A small gear shaft in a servo turns in two identical plain bearings, one at each end. Design that bearing; with 500 servos a year, 1,000 are needed.
- Shaft: hardened and ground, 3.98 mm, with 0.02 mm of play wanted once the bearing is in place. Its teeth, 7.4 mm across the tips, end in a flat face that rests on the bearing.
- Housings: aluminium, 8.00 mm bores, 3 mm deep, one of them blind. Datum is the housing's face; the shaft's tooth end runs 0.4 to 0.6 mm above it, as the shaft has 0.2 mm of end play. In the blind bore the shaft ends 3.2 mm past its teeth, with a 0.2 mm chamfer.
- Another gear may pass close to the far end, so nothing may stand out there.
- Load: up to 280 N sideways at peak torque and light end thrust; 611 rpm unloaded.
- Greased once, for life.

Slow running on a hardened shaft with one filling of grease suits phosphor bronze, turned and reamed from bar.

The body is 8.03 mm across, which gives a 0.03 mm press in the aluminium. Pressing closes the bore by about 0.01 mm, so it is reamed to 4.01 mm and ends at 4.00, with the wanted play.

The length is 2.9 mm in a 3 mm seat, so the far end stays 0.1 mm inside. A 0.2 mm chamfer there leads it in. A flange 9 mm across and 0.4 mm thick sets the depth and takes the end thrust from the teeth, whose tips lie within it.

At least 2.6 mm of shaft bears in it, so 280 N gives at most 280 / (3.98 x 2.6) = 27 MPa.

CAD program (CadQuery, mm):

```python
"""Bush."""

import cadquery as cq

END_FLOAT = 0.1
GEAR_CHAMFER = 0.2
BRIDGE_T = 3
BUSH_D, BUSH_PRESS, BUSH_L, BUSH_FLANGE_D, BUSH_FLANGE_T = 8, 0.03, BRIDGE_T - END_FLOAT, 9, 0.4
BUSH_OUTSIDE = (BUSH_D + BUSH_PRESS, BUSH_L, BUSH_FLANGE_D, BUSH_FLANGE_T)
SECOND_BORE = 4
SECOND_REAMED = SECOND_BORE + 0.01


def flanged_bush(bore, d, length, flange_d, flange_t):
    """The flange lies below z = 0 and takes the gear's end thrust."""
    flange = cq.Workplane("XY").circle(flange_d / 2).extrude(-flange_t)
    return (
        cq.Workplane("XY")
        .circle(d / 2)
        .extrude(length)
        .faces(">Z")
        .edges()
        .chamfer(GEAR_CHAMFER)
        .union(flange)
        .faces("<Z")
        .workplane()
        .hole(bore)
        .faces("<Z")
        .edges(cq.selectors.RadiusNthSelector(0))
        .chamfer(GEAR_CHAMFER)
    )


result = flanged_bush(SECOND_REAMED, *BUSH_OUTSIDE)
```
